Please design the top of the drive cage at the front of a rack server. It ties the side walls together and carries the upright sheets between the drives. The loaded server hangs by its sides, which tips the wall tops inwards; this part must hold them apart.

Measure back from the cage's front edge and up from the chassis underside.

- Side walls: 432.6 mm between inner faces. They turn outwards into the rack ears over the front 2 mm.
- Six uprights: top flanges at 42.1 mm, from 10 to 93 mm back.
- Upper drive carriers: tops at 40.8 mm, reaching 112.5 mm back.
- Removable cover: 0.8 mm thick, underside at 42.1 mm, front edge 102 mm back. It needs support to 115 mm.
- Control panel: snaps into a 9 mm wide window, 2.5 to 8.5 mm back, centred 201.2 mm left of the middle, seen from the rear.

Nothing may rise above 42.9 mm. 200,000 a year, unpainted.

The roof is one stamping in 0.8 mm galvanised steel, which needs no paint. It lies from 42.1 to 42.9 mm, directly on the uprights' flanges, so they can be spot-welded to it.

Each side turns down 12.9 mm inside the wall and takes two rivets, 15 and 85 mm back. These flanges prop the walls apart. They stop 4 mm short of the front, clear of the bends where the walls turn out, and only a 426 mm wide strip continues to the edge.

Behind the uprights' flanges the sheet steps down by 0.8 mm, the cover's thickness. The cover laps over this lip and finishes flush with the roof. The lip's underside is at 41.3 mm, 0.5 mm above the carriers.

The window for the control panel is pierced in the same die. So are ten notches in the rear edge and two 3 mm holes. Twelve dimples, 0.4 mm deep, stand over the upper bays.

The part in CadQuery (millimetres):

```python
"""Roof. y runs forward from the chassis's rear: the cage's front edge is at y = 685. z = 0 is the chassis underside, and +x is right, seen from the rear."""

from math import radians, tan
import cadquery as cq

WIDTH, HEIGHT, LENGTH = 434.6, 42.9, 685
T, S = 1.0, 0.8  # heavy and light sheet
SIDE = WIDTH / 2 - T  # inner face of a side wall
DECK = HEIGHT - S  # level on which the cover lies
M3_CLEAR = 3.4
ROOF_RIVETS = [(600, 35.5), (670, 35.5)]
EAR_IN = 213
BAY_PITCH, ROW_PITCH = 80, 20.6
DIVIDERS = [210 - BAY_PITCH * i for i in range(6)]
BAYS = [(x - BAY_PITCH / 2, T + ROW_PITCH * row) for row, n in ((0, 5), (1, 3)) for x in DIVIDERS[:n]]
ROOF_DIMPLES = [(x + dx, y) for x, _ in BAYS[:3] for dx in (-16, 16) for y in (618, 656)]
ROOF_NOTCHES, DIMPLE = [-157, -104, -79, 1, 27, 86, 111, 190], (4, 0.4)
CATCH_Y = -2.5
CONTROL_X = -201.2


def about(middle, size):
    return middle - size / 2, middle + size / 2


def block(xs, ys, zs):
    return cq.Workplane("XY", origin=(xs[0], ys[0], zs[0])).box(
        xs[1] - xs[0], ys[1] - ys[0], zs[1] - zs[0], centered=False
    )


def edges_at(points):
    """Selector for the edges along X whose middles lie at the given (y, z) points."""
    first, second = (cq.selectors.NearestToPointSelector((0, y, z)) for y, z in points)
    return first + second


def dimples(z):
    """Cones with walls at 45 degrees, pointing down from level z."""
    length, h = DIMPLE
    cone = cq.Solid.makeCone(length / 2 + h, length / 2, h, cq.Vector(0, 0, 0), cq.Vector(0, 0, -1))
    return (
        cq.Workplane("XY", origin=(0, 0, z))
        .pushPoints(ROOF_DIMPLES)
        .eachpoint(lambda loc: cone.moved(loc), True)
    )


# Deck and side walls, bent to an inside radius of one thickness
outside = block((-SIDE, SIDE), (588, LENGTH - 4), (30, HEIGHT)).edges("|Y and >Z").fillet(2 * S)
inside = block((-SIDE + S, SIDE - S), (588, LENGTH - 4), (30, DECK)).edges("|Y and >Z").fillet(S)
roof = outside.cut(inside)
roof = roof.union(block((-EAR_IN, EAR_IN), (LENGTH - 4, LENGTH), (DECK, HEIGHT)))

# Rear edge, stepped down by one thickness at 30 degrees
run = S / tan(radians(30))
miter = S / 2 * tan(radians(15))
top = [(585 - miter, HEIGHT), (585 - run - miter, DECK)]
bottom = [(585 - run + miter, DECK - S), (585 + miter, DECK)]
step = (
    cq.Workplane("YZ")
    .polyline([(589, HEIGHT), *top, (570, DECK), (570, DECK - S), *bottom, (589, DECK)])
    .close()
    .extrude(203, both=True)
    .edges(edges_at([top[0], bottom[0]]))
    .fillet(2 * S)
    .edges(edges_at([top[1], bottom[1]]))
    .fillet(S)
)
roof = roof.union(step)

# Notches and openings
for x0, x1 in [about(x, 4) for x in ROOF_NOTCHES] + [(-210, -180), (141, 166)]:
    notch = (
        cq.Workplane("XY", origin=(0, 0, DECK - S))
        .polyline([(x0 - 3, 568), (x1 + 3, 568), (x1, 579), (x0, 579)])
        .close()
        .extrude(2 * S)
        .edges("|Z")
        .fillet(1)
    )
    roof = roof.cut(notch)
roof = roof.cut(block(about(CONTROL_X, 9), (LENGTH - 8.5, LENGTH + CATCH_Y), (DECK - S, HEIGHT)))
roof = roof.cut(
    cq.Workplane("XY", origin=(0, 0, DECK - S))
    .pushPoints([(-202, 624), (206, 678)])
    .circle(3 / 2)
    .extrude(2 * S)
)
roof = roof.cut(
    cq.Workplane("YZ").pushPoints(ROOF_RIVETS).circle(M3_CLEAR / 2).extrude(SIDE, both=True)
)

roof = roof.union(dimples(DECK)).cut(dimples(HEIGHT))

result = roof
```
